Two round circuit boards near the tail of a small sealed capsule must stand 2.0 mm apart, and this piece holds them. Datum: the lower board's top face, with angles from the side where a flexible link, 2.5 mm wide, joins the boards 4.7 mm out. The lower board is 9.4 mm across, with 1.0 mm notches at 120 and 240 degrees, centred 4.53 mm out. The upper is 10.0 mm across; through it come three 0.8 mm pins at 60, 120 and 260 degrees, 4.68 mm out, reaching 0.4 mm below its underside. They must centre your piece. Parts between the boards stay within 3.85 mm of the axis. Outside is the shell, a sphere of 5.3 mm radius centred 1.1 mm above the datum, and a 10.6 mm bore above that. The boards may sit 0.65 mm low and 0.1 mm off centre. Both faces are glued. 50,000 a year.

A ring with an 0.85 mm wall leaves the boards' parts free inside. It is moulded in glass-filled PBT, which is stiff and shrinks little. The ring is open over 50 degrees for the link and widens from 9.9 mm at its foot to 10.2 mm on top, so it comes off a tapered core.

Three radial slots, 0.84 mm wide and 0.5 mm deep, take the pins. Being radial, they keep the centre when the ring shrinks. Two 0.8 mm pegs below, trimmed to the lower board's rim, drop into its notches.

The foot is bevelled back to 9.4 mm. Without that, a stack sitting 0.65 mm low would have its 9.9 mm foot only 0.05 mm from the shell's round tail, and 0.1 mm off centre it would jam. A flat on the outside keeps the gate's scar clear of the bore, with a rib behind it so the wall stays even.

The part in build123d (millimetres):

```python
"""Radio spacer. It takes the three pilot pins that come through the upper board, and carries the lower one, the radio board, on two pegs. Its foot is bevelled back to that board's rim, clear of the round tail."""

import math
from build123d import *

RADIO_GAP = 2.0
RIB = 0.85  # the mouldings' wall
RADIO_D, RADIO_SPACER_D = 9.4, 9.9  # the radio board, and its spacer's foot, where the tail narrows
TAIL_RING_D = 10.2
STACK_D = 10.4
PEG_D, PEG_H, PEG_LEAD = 0.8, 0.35, 0.1
PILOTS = (60, 120, 260)  # uneven, so that a piece goes on only one way round
PILOT_SLOT_W = PEG_D + 0.04
PILOT_SLOT_H = 0.5
RADIO_PEGS = (120, 240)
RADIO_PEG_R, SWITCH_PEG_R, STACK_PEG_R = ((d - RIB) / 2 for d in (RADIO_SPACER_D, TAIL_RING_D, STACK_D))
GATE_FLAT = 0.2
RADIO_OPENING = 50
FOOT_BEVEL_H = 0.6  # of the radio spacer
ON_FLOOR = (Align.CENTER, Align.CENTER, Align.MIN)
TOWARD_Y = (Align.CENTER, Align.MIN, Align.MIN)
AWAY_FROM_X = (Align.MAX, Align.CENTER, Align.MIN)


def polar(radius, angle):
    return radius * math.cos(math.radians(angle)), radius * math.sin(math.radians(angle))


def half_chord(radius, offset):
    return math.sqrt(radius**2 - offset**2)


def make_peg(height=PEG_H):
    with BuildPart() as peg:
        Cylinder(PEG_D / 2, height, align=ON_FLOOR)
        chamfer(peg.edges().sort_by(Axis.Z)[-1], PEG_LEAD)
    return peg.part


def gate_flat(diameter, depth=GATE_FLAT):
    """What is cut from a round moulding to leave the flat for its gate."""
    with BuildPart() as cut:
        with Locations((0, diameter / 2 - depth, -diameter / 2)):
            Box(diameter, diameter, diameter, align=TOWARD_Y)
    return cut.part


def pegs_down(radius, angles):
    return [Location((*polar(radius, a), 0), (180, 0, 0)) for a in angles]


def pilot_slots(radius, floor):
    """What is cut from a moulding's wall to take the next one's pilot pins. The slots lie radially, so shrinkage doesn't move the centre."""
    with BuildPart() as slots:
        with Locations([Location((*polar(radius + RIB / 2 + PEG_LEAD, a), floor), (0, 0, a)) for a in PILOTS]):
            Box(2 * RIB, PILOT_SLOT_W, PILOT_SLOT_H, align=AWAY_FROM_X)
    return slots.part


def spacer(foot_d, top_d, height, opening):
    """A ring between two boards, open toward +x for their link."""
    with BuildPart() as ring:
        with BuildSketch(Plane.XZ.rotated((0, 0, opening / 2))):
            Polygon((foot_d / 2 - RIB, 0), (foot_d / 2, 0), (top_d / 2, height), (top_d / 2 - RIB, height), align=None)
        revolve(axis=Axis.Z, revolution_arc=360 - opening)
        behind_flat = top_d / 2 - GATE_FLAT - RIB
        with Locations((0, behind_flat, 0)):  # keeps the wall even
            Box(2 * half_chord(top_d / 2 - RIB, behind_flat) + RIB / 2, RIB / 2, height, align=TOWARD_Y)
        add(gate_flat(top_d), mode=Mode.SUBTRACT)
    return ring.part


with BuildPart() as ring:
    add(spacer(RADIO_SPACER_D, TAIL_RING_D, RADIO_GAP, RADIO_OPENING))
    add(pilot_slots(SWITCH_PEG_R, RADIO_GAP - PILOT_SLOT_H), mode=Mode.SUBTRACT)
    with Locations(pegs_down(RADIO_PEG_R, RADIO_PEGS)):
        add(make_peg())
    with BuildSketch(Plane.XZ):
        Polygon((RADIO_D / 2, -PEG_H), (TAIL_RING_D / 2, -PEG_H), (TAIL_RING_D / 2, FOOT_BEVEL_H), (RADIO_D / 2, 0), align=None)
    revolve(axis=Axis.Z, mode=Mode.SUBTRACT)

result = ring.part
```
